We need the lower left hanging rail for a wall-mounted inverter, 20,000 a year. It bolts to the back plate and offers one peg to the wall bracket.

Take sizes from the peg's axis, the back plate and the rail's outer face. The peg lies 123 mm behind the plate. The bracket's arm is 6 mm thick with an open slot 13 mm wide. It can sit anywhere between 12 and 24 mm inboard of the outer face. Three M6 nuts in the plate lie 23 mm inboard, at 26, 81 and 136 mm below the peg.

A fan tray slides out sideways past the rail. Keep clear the space from 38 to 144 mm behind the plate, between 74 and 148 mm below the peg, for the tray with its cable anchors and screw heads.

At four times the inverter's weight the peg takes 1.0 kN down and about 0.9 kN toward the wall. It lives outdoors.

The tray's path decides the shape. An upright stays within 38 mm of the plate beside the screws, and an arm reaches back to the peg above the tray.

That shape, with a peg and a flange at right angles to it, suits die casting in A380. I make it a channel 12 mm deep with a 4.5 mm skin, smooth outside. A rib ties the peg's 15 mm boss to the flange, which is about 5 mm thick and has three 6.6 mm holes.

The peg is 12.6 mm at its root and 16 mm long, so it still passes right through the arm at the far end of the side play. It is cored to avoid a thick lump. The two loads add to 1.35 kN. On a 9 mm lever with a section modulus of 194 mm³ they give 63 MPa, against a yield of 160. The rail as a whole I estimate at 120 MPa, which a pull test must confirm.

The part in FreeCAD (millimetres):

```python
"""Lower rail left."""

import math

import FreeCAD as App
import Part
from FreeCAD import Vector

CLEAR = {3: 3.4, 4: 4.5, 5: 5.5, 6: 6.6, 8: 9}
DRAFT = 1.5
SEAT_DRAFT = 0.6
CAST_R = 0.8
RIB_R = 1.5
BACK_Y = 180
RAIL_X, RAIL_DEPTH, RAIL_T, RAIL_FLANGE, RAIL_FLANGE_T, RAIL_FLANGE_ROOT, RAIL_SCREW_X = 442, 12, 4.5, 34, 5, 5.1, 419
LOWER_RAIL = [(179, 130, 0), (214, 143, 8), (218, 274, 18), (338, 274, 5), (338, 299, 5), (322, 299, 2), (322, 314, 6), (258, 320, 20), (179, 320, 0)]
LOWER_RAIL_SCREWS = (160, 215, 270)
PEG_Y = 303
LOWER_PEG_Z = 296
PEG_D = 13
PEG_L = 28
PEG_BOSS_D = 15
PEG_RIB_T = 4.5
X = Vector(1, 0, 0)


def seen_from(origin, points):
    return [(p[0] - origin[0], p[1] - origin[1], *p[2:]) for p in points]


def at(y, z):
    """A point on the open side of the channel, where all profiles are drawn."""
    return Vector(-RAIL_DEPTH, y, z)


def line(a, b):
    return Part.LineSegment(a, b).toShape()


def arc(a, b, c):
    return Part.Arc(a, b, c).toShape()


def start_of(edge):
    return edge.valueAt(edge.FirstParameter)


def end_of(edge):
    return edge.valueAt(edge.LastParameter)


def outline(corners):
    """The edges of a polygon, counter-clockwise; a corner's third value is its radius."""
    points = [at(c[0], c[1]) for c in corners]
    rounds = []
    for i, p in enumerate(points):
        radius = corners[i][2]
        back = (points[i - 1] - p).normalize()
        ahead = (points[(i + 1) % len(points)] - p).normalize()
        half = back.getAngle(ahead) / 2
        reach = radius / math.tan(half)
        middle = p + (back + ahead).normalize() * (radius / math.sin(half) - radius)
        rounds.append((p + back * reach, middle, p + ahead * reach))
    edges = []
    for i, (a, b, c) in enumerate(rounds):
        if corners[i][2]:
            edges.append(arc(a, b, c))
        edges.append(line(c, rounds[(i + 1) % len(rounds)][0]))
    return edges


def inset(edges, distance):
    """The edges of a counter-clockwise profile, moved inwards."""
    points = []
    for before, after in zip(edges[-1:] + edges[:-1], edges):
        n1 = X.cross(before.tangentAt(before.LastParameter))
        n2 = X.cross(after.tangentAt(after.FirstParameter))
        points.append(start_of(after) + (n1 + n2) * (distance / (1 + n1.dot(n2))))
    moved = []
    for edge, a, b in zip(edges, points, points[1:] + points[:1]):
        if isinstance(edge.Curve, Part.Circle):
            half = (edge.FirstParameter + edge.LastParameter) / 2
            moved.append(arc(a, edge.valueAt(half) + X.cross(edge.tangentAt(half)) * distance, b))
        else:
            moved.append(line(a, b))
    return moved


def pad(edges, end, draft):
    """A solid from the open side of the channel to x = end, narrowing by the draft."""
    length = end + RAIL_DEPTH
    far = [e.translated(Vector(length, 0, 0)) for e in inset(edges, abs(length) * math.tan(math.radians(draft)))]
    faces = [Part.Face(Part.Wire(edges)), Part.Face(Part.Wire(far))]
    for near_edge, far_edge in zip(edges, far):
        a, b = start_of(near_edge), end_of(near_edge)
        c, d = end_of(far_edge), start_of(far_edge)
        if isinstance(near_edge.Curve, Part.Circle):
            angle = math.degrees(near_edge.LastParameter - near_edge.FirstParameter)
            faces.append(Part.makeLine(a, d).revolve(near_edge.Curve.Center, near_edge.Curve.Axis, angle))
        else:
            faces.append(Part.Face(Part.makePolygon([a, b, c, d, a])))
    return Part.makeSolid(Part.makeShell(faces))


def round_pad(diameter, y, start, end, draft):
    """A round peg along x, narrowing from start by the draft."""
    length = abs(end - start)
    radius = diameter / 2
    return Part.makeCone(radius, radius - length * math.tan(math.radians(draft)), length,
                         Vector(start, y, 0), Vector(math.copysign(1, end - start), 0, 0))


def hollow_outline(face, peg):
    """The inside of the channel, around the peg's boss and its rib."""
    wall = inset(face, RAIL_T)
    a, b = start_of(wall[0]), end_of(wall[0])
    low = a + (b - a) * ((RAIL_FLANGE_ROOT - a.y) / (b.y - a.y))
    top_start = start_of(wall[-2])
    top = at(RAIL_FLANGE_ROOT, top_start.z)

    r, boss_r, rib = 2 * RIB_R, PEG_BOSS_D / 2, PEG_RIB_T / 2
    up = rib + r
    run = math.sqrt((boss_r + r) ** 2 - up ** 2)
    share = boss_r / (boss_r + r)
    turn = (math.atan2(-up, run) - math.pi / 2) / 2
    corner = r * (1 - math.sqrt(0.5))
    points = [
        (RAIL_FLANGE_ROOT, up),
        (RAIL_FLANGE_ROOT + corner, rib + corner),
        (RAIL_FLANGE_ROOT + r, rib),
        (peg - run, rib),
        (peg - run + r * math.cos(turn), up + r * math.sin(turn)),
        (peg - run * share, up * share),
    ]
    p = [at(y, z) for y, z in points]
    q = [at(y, -z) for y, z in points]
    return [line(low, b)] + wall[1:-2] + [
        line(top_start, top),
        line(top, p[0]),
        arc(p[0], p[1], p[2]),
        line(p[2], p[3]),
        arc(p[3], p[4], p[5]),
        arc(p[5], at(peg + boss_r, 0), q[5]),
        arc(q[5], q[4], q[3]),
        line(q[3], q[2]),
        arc(q[2], q[1], q[0]),
        line(q[0], low),
    ]


def blend(part, level):
    """Rounds the inside corners where walls, ribs and bosses stand on this level."""
    floors = [f for f in part.Faces if f.BoundBox.XLength < 0.01 and abs(f.CenterOfMass.x - level) < 0.01]
    return part.makeFillet(CAST_R, [e for f in floors for e in f.Edges])


def rail_body(corners, peg_z, screws):
    """A cast channel, smooth outside, with a flange for the back plate and a peg for the wall bracket, whose boss a rib ties to the flange.
    Its origin is on the outer face, level with the peg."""
    face, peg = outline(seen_from((BACK_Y, peg_z), corners)), PEG_Y - BACK_Y
    part = pad(face, 0, DRAFT)
    part = part.cut(pad(hollow_outline(face, peg), -RAIL_T, 2 * DRAFT))
    low, high = min(screws) - peg_z - 11, max(screws) - peg_z + 11
    flange = outline([(-RAIL_FLANGE_ROOT, low, 0), (RAIL_FLANGE_ROOT, low, 0),
                      (RAIL_FLANGE_ROOT, high, 0), (-RAIL_FLANGE_ROOT, high, 0)])
    part = part.fuse(pad(flange, -RAIL_FLANGE, SEAT_DRAFT))
    part = part.cut(Part.makeBox(60, 20, 400, Vector(-50, -20, -200))).removeSplitter()
    for z in screws:
        seat = Vector(RAIL_SCREW_X - RAIL_X, 0, z - peg_z)
        part = part.cut(Part.makeCylinder(CLEAR[6] / 2, RAIL_FLANGE_T, seat, Vector(0, 1, 0)))
    part = blend(part, -RAIL_T)
    part = part.fuse(round_pad(PEG_D - 0.4, peg, -RAIL_DEPTH, -PEG_L, DRAFT))
    part = part.cut(round_pad(6, peg, -PEG_L, -RAIL_T - 1, 2 * DRAFT))
    return part


def make_lower_rail_right():
    return rail_body(LOWER_RAIL, LOWER_PEG_Z, LOWER_RAIL_SCREWS)


piece = make_lower_rail_right()

result = piece.mirror(Vector(0, 0, 0), X)
Part.show(result)
```
